Low on each side of a pull-out bin's steel frame, a member must join the front and rear feet and hold up the ends of two floor wires. The feet are 3 mm thick, centred 106.9 mm from the unit's centre plane, with 353 mm clear between them. The wires are 5 mm thick and arrive from the inside, 22.5 mm above the cabinet floor, at 155.5 and 231.5 mm from the front foot. They press down with 31 N and 23 N. A drawer slide fills the space outward of 108.4 mm, and screw heads on the cabinet floor reach about 5 mm up. The wire floor may sink 3 mm in all, of which the wires use 1.2 mm. It is damp there, and the slide hides the member. Yearly need: 120,000.

With the slide against the feet's outer faces, this member has no room to grow outward, so it is a 3 mm flat bar, as thick as the feet, standing on edge between them.

A height of 10 mm is enough. Taken as pin-ended, the greater moment is 3.9 Nm under the front wire. Over 50 mm³ that gives 79 MPa, against 355 MPa yield for S355. The sag stays below 1 mm, so the floor sinks about 2.1 mm in all. A 20 mm bar would spare a stock size but double the 83 g weight.

The bar is centred on the wires' height, which leaves 2.5 mm of steel above and below each 5 mm wire for its butt weld.

It is cropped square to 353 mm for butt welds at the feet. It is chromed with the frame against the damp, but not polished, as nobody sees it.

CAD program (OpenSCAD, mm):

```openscad
// Floor rail. The origin is the middle of the bar, 22.5 mm above the cabinet floor and
// 176.5 mm behind the front foot; Y runs along the bar and Z points up.

$fn = 96;

BAR_W = 20;
BAR_T = 3;
BAR_EDGE = 0.5;
UPRIGHT_Y = [33, 406];
FLOOR_RAIL_W = 10;  // between the feet, behind the slides
RAIL_L = UPRIGHT_Y[1] - UPRIGHT_Y[0] - BAR_W;

rotate([90, 0, 0])
    linear_extrude(height = RAIL_L, center = true)
        offset(r = BAR_EDGE)
            offset(delta = -BAR_EDGE)
                square([BAR_T, FLOOR_RAIL_W], center = true);
```
